A depth camera looks out through the nose of an indoor robot and needs a window that keeps out dust and fingers. The opening in the 3 mm plastic wall is 76 × 19 mm, seen from the front, with fully rounded ends. The wall leans back 15°, while the opening is cut level through it and the camera behind it stands level. Above the opening, the wall's inner face runs on for 1.8 mm, up to a ledge. Its lens ring, 15 mm across, begins 8 mm behind the wall's outer face, measured level at the opening's centre. The camera works in visible and near infrared light. The window goes in from behind and carries no load beyond a finger's push. At 3,600 a year, it should need no tool of its own.

The pane must pass infrared as well as visible light and stay flat, so it is cut from clear acrylic sheet. A laser leaves a smooth edge and needs no tool.

It is bonded to the wall's inner face, and a finger's push is then carried by the glue line alone. The pane is 82 × 22 mm with round ends, and laps the opening by 3 mm at each end. Cut level through the slope, the opening is 19.5 mm high on the inner face, which leaves 2.5 mm for the laps above and below together. Centred on its origin in the robot's model, the pane would sit too low: it would lap 2.3 mm below but only 0.2 mm above, too little to hold glue. So it is drawn 1.1 mm up the slope from that origin; it laps 1.2 mm above and below, and still clears the ledge by 0.6 mm.

Thickness is set by the camera. Because the wall leans, the pane comes closest at the lens ring's upper edge. With 2 mm sheet about 0.8 mm of air is left there; 3 mm sheet would touch it. There are no holes or steps, so nothing stands in the camera's view.

The model, in build123d:

```python
"""Eye window."""

from build123d import *

EYE_WINDOW = (76, 19)
SMALL_T = 2
EYE_RISE = 1.1  # up the slope from the pane's origin, for equal laps above and below


def oblong(width, height, radius=0, at=(0, 0)):
    """A rectangle with round corners, or a slot if the radius is half its height."""
    with BuildSketch() as sketch:
        with Locations(at):
            if 2 * radius >= min(width, height):
                SlotOverall(max(width, height), min(width, height), rotation=90 * (height > width))
            elif radius:
                RectangleRounded(width, height, radius)
            else:
                Rectangle(width, height)
    return sketch.sketch.face()


with BuildPart() as part:
    extrude(oblong(EYE_WINDOW[0] + 6, EYE_WINDOW[1] + 3, 11, (0, -EYE_RISE)), amount=SMALL_T)  # y runs down the slope

result = part.part
```
